- The wet cloth that scrubs the floor under a mopping robot.
- Datum: the spindle's axis, and the flat underside of a round plastic holder, 124 mm across and 4 mm above the floor.
- Water drips through openings in the holder between radii of 27 and 50 mm.
- A second spinning pad has its axis 130 mm away; the two mustn't touch, but the strip between them should be narrow.
- Spins at 170 rpm, pressed down with 4 N. The drive gives 0.15 N m.
- Washed in the dock on plastic ribs, then dried in warm air.
- The user takes it off to replace it.
- 120,000 a year for new machines.

Axes 130 mm apart allow a radius just under 65 mm. At 64 mm the two pads leave a 2 mm strip, and the soft edge covers the holder's rim by 2 mm, so furniture meets cloth first.

The pad is a flat ring of felt, 4 mm thick, which fills the space under the holder and soaks up the water that drips onto it. The middle is cut out to a radius of 12 mm. Cloth there would move at 0.2 m/s or less, against 1.1 m/s at the rim, and would scrub little.

With friction at 0.6, the torque is 4 N × 0.6 × 44 mm = 0.11 N m, within the drive's 0.15. A flat shape comes off the roll on a steel-rule die, and the fibrous back can hold on hook tape. Life in repeated washing is to be tested.

The part in CadQuery (millimetres):

```python
"""Mop pad. The origin is on the spindle's axis at the floor; the holder's underside lies on z = 4."""

import cadquery as cq

PAD_R = 64
PAD_T = 4

cloth = cq.Workplane("XY").circle(PAD_R).circle(12).extrude(PAD_T)

result = cloth
```
